A simulator's pedal tray needs a support under it. The tray has a channel on its underside, 60.6 mm wide inside, that drops over the support from above. Crosswise M8 holes in the channel's cheeks sit 15 mm below its inside top.

Datum is the foot, where the support's centreline meets that of a 60 × 30 mm ramp tube. Seen from the side, the ramp turns up 57.5° from the support's line. The tray's holes lie 23, 123 and 159 mm forward of the foot.

The hardest push comes at the tray's front edge, 416 mm forward and 21 mm above the centreline: 215 N square to the support, downward, and 337 N along it, forward. The other end is free. Dry indoor use, 300 a year.

The channel sets the width. A 60 × 30 × 2 mm S235 tube slides in with 0.6 mm of play, and its mid-height is where the tray's holes are, 15 mm below its top.

At the foot the push makes 215 × 416 + 337 × 21 = 96,500 N mm. Divided by 3,436 mm³, that is 28 MPa. The cross holes sit at mid-height of the side walls, where they cost almost no bending strength.

Three 8.5 mm holes go through both side walls, one for each hole in the tray. The rear end is cut at 28.75°, half the turn, so that it matches the ramp tube for welding. The front end is square and runs 28 mm past the last hole. The tube is 187 mm long on its centreline; it is sawn and drilled in a jig.

The part in FreeCAD (millimetres):

```python
"""Pedal beam. X runs along the centreline from the free front end, at 0, back to the foot, at 187; Z is up."""

import math
import FreeCAD as App
import Part
from FreeCAD import Vector


def sin(angle):
    return math.sin(math.radians(angle))


def cos(angle):
    return math.cos(math.radians(angle))


def tan(angle):
    return math.tan(math.radians(angle))


WALL, TUBE_R = 2, 3
BEAM_W, BEAM_H = 60, 30
SHEET = 3
HOLE_M8 = 8.5
Y_Z = 478
SPINE_Z = Y_Z + BEAM_H
SPINE_KNEE = -437
RAMP_SLOPE = 45
PEDAL_AT, PEDAL_TILT = (-797, 449), 12.5  # a point on the tray's top, and the tray's tilt; the holes and the beam's front end are measured back from there, along the tray
CHANNEL_HOLES = (80, 116, 216)
PEDAL_BEAM_FROM = 52
PEDAL_BEAM_DROP = 2 * SHEET + BEAM_H / 2
_beam_x, _beam_z = PEDAL_AT[0] - PEDAL_BEAM_DROP * sin(PEDAL_TILT), PEDAL_AT[1] - PEDAL_BEAM_DROP * cos(PEDAL_TILT)
PEDAL_BEAM_TO = (_beam_z - SPINE_Z + (SPINE_KNEE - _beam_x) * tan(RAMP_SLOPE)) / (sin(PEDAL_TILT) + cos(PEDAL_TILT) * tan(RAMP_SLOPE))


def rounded_bar(w, h, r, length):
    bar = Part.makeBox(length, w, h, Vector(0, -w / 2, -h / 2))
    return bar.makeFillet(r, [e for e in bar.Edges if e.BoundBox.XLength > length / 2])


FOOT_CUT = (RAMP_SLOPE + PEDAL_TILT) / 2
length = PEDAL_BEAM_TO - PEDAL_BEAM_FROM

over = max(BEAM_W, BEAM_H)
outer = rounded_bar(BEAM_W, BEAM_H, TUBE_R, length + over)
inner = rounded_bar(BEAM_W - 2 * WALL, BEAM_H - 2 * WALL, TUBE_R - WALL, length + over)
part = outer.cut(inner)

# the foot's slanted cut, longest at the bottom
rise = over * tan(FOOT_CUT)
waste = Part.Face(Part.makePolygon([
    Vector(length - rise, -over, over),
    Vector(length + 2 * over, -over, over),
    Vector(length + 2 * over, -over, -over),
    Vector(length + rise, -over, -over),
    Vector(length - rise, -over, over),
])).extrude(Vector(0, 2 * over, 0))
part = part.cut(waste)

for s in CHANNEL_HOLES:
    part = part.cut(Part.makeCylinder(HOLE_M8 / 2, BEAM_W, Vector(s - PEDAL_BEAM_FROM, BEAM_W / 2, 0), Vector(0, -1, 0)))

result = part
Part.show(result)
```
